At the far end of a greenhouse spraying cart, two 25 mm square posts stand 248 mm apart, inner face to inner face. Four equal ties join them at different heights and carry brackets for motors, valve and spray mast, which makes 240 ties a year. The worst place takes a 700 N vertical chain pull from the drive bracket, 56 mm from one post. A flat panel covers the posts' rear faces and brackets bear on the front, so a tie may not stand out from the posts either way. The area is damp and sees crop chemicals.

A tie that is flush with both faces of the posts can be 25 mm deep, so I take the common 25 × 25 × 2 mm square tube and saw it to 248 mm. It has square ends and no holes; the brackets are welded on wherever each height needs them, and one length serves all four places.

Taken as a simple beam, the chain pull gives 700 × 56 × 192 / 248 = 30 N m. With a section modulus of about 1,230 mm³ that is 25 MPa, far below the 205 MPa yield of 304. A thinner wall would carry it too, but 2 mm is easier to weld to brackets of 5 to 8 mm.

304 needs only passivating after welding.

The model, in CadQuery:

```python
"""Cross tube."""

import cadquery as cq

BODY_W, TUBE, TUBE_R = 300, 25, 3
WALL = 2
PANEL_T = 1
OUT_X = BODY_W / 2 - PANEL_T
IN_X = OUT_X - TUBE
LENGTH = 2 * IN_X

bore = (
    cq.Workplane("XY")
    .rect(TUBE - 2 * WALL, TUBE - 2 * WALL)
    .extrude(LENGTH)
    .edges("|Z")
    .fillet(TUBE_R - WALL)
)

result = (
    cq.Workplane("XY")
    .rect(TUBE, TUBE)
    .extrude(LENGTH)
    .edges("|Z")
    .fillet(TUBE_R)
    .cut(bore)
)
```
